Each leg of a toy horse has a link from the crank pin to the knee or hock, 28 mm between centres. Both ends turn on 3.6 mm ABS journals. On the crank pin it shares a stack with other links and has 1.95 mm of length to itself, including play. At the knee its journal is 2.9 mm long between a shoulder and a pin's 5.2 mm head. The two rooms have the same middle plane, and left and right legs use the link either way up. It pushes and pulls with about 1 N at about 100 turns a minute, dry and indoors. With four to a horse, that makes 400,000 a year.

The link has to work either way up, so it is symmetrical about its middle plane and one mould serves all four places. It is moulded in ABS.

The crank end is 1.8 mm thick, which leaves 0.15 mm to its neighbour. The knee end has more room, so its eye is 2.6 mm thick. With 0.2 mm of play in the bore, it can rock 0.2 / 2.6, about 4 degrees, where a 1.8 mm eye would rock 6.

Both eyes are 5.6 mm across with 3.8 mm bores, which leaves a wall of 0.9 mm. The bores have a lead-in on both faces, since either may go on first.

The bar is 3.5 mm wide and bows 4.4 mm off the straight line. At 1 N the bow bends it to 4.4 / (1.8 x 3.5² / 6) = 1.2 MPa, far below what ABS bears. Its long edges are rounded by 0.3 mm.

The part in CadQuery (millimetres):

```python
"""Lower link."""

import math
import cadquery as cq

PLAY = 0.2  # an eye is this much over its journal
JOURNAL = 3.6
LOWER_LINK = 28
LOWER_LINK_T = 1.8
LOWER_HUB_T = 2.6
EYE = 5.6
LOWER_BOW, LOWER_WIDTH = 4.4, 3.5


def eye(body, at, outside, journal, thickness, lead=0.1):
    """Adds a link's eye, with a lead-in on both faces."""
    z, r = thickness / 2, (journal + PLAY) / 2
    boss = cq.Workplane("XY").center(*at).circle(outside / 2).extrude(z, both=True)
    hole = (
        cq.Workplane("XZ")
        .polyline([(0, -z), (r + lead, -z), (r, lead - z), (r, z - lead), (r + lead, z), (0, z)])
        .close()
        .revolve(360, (0, 0, 0), (0, 1, 0))
        .translate((*at, 0))
    )
    return body.union(boss).cut(hole)


length = LOWER_LINK
bow = LOWER_BOW
width = LOWER_WIDTH
thickness = LOWER_LINK_T
hub = LOWER_HUB_T

# half the width, square to the bowed centre line at its ends
angle = 2 * math.atan2(bow, length / 2)
dx, dy = width / 2 * math.sin(angle), width / 2 * math.cos(angle)

link = (
    cq.Workplane("XY")
    .moveTo(-dx, dy)
    .threePointArc((length / 2, bow + width / 2), (length + dx, dy))
    .threePointArc((length + dy, -dx), (length - dx, -dy))
    .threePointArc((length / 2, bow - width / 2), (dx, -dy))
    .threePointArc((-dy, -dx), (-dx, dy))
    .close()
    .extrude(thickness / 2, both=True)
    .faces("|Z")
    .edges()
    .fillet(0.3)
)
link = eye(link, (0, 0), EYE, JOURNAL, thickness)
link = eye(link, (length, 0), EYE, JOURNAL, hub)

result = link
```
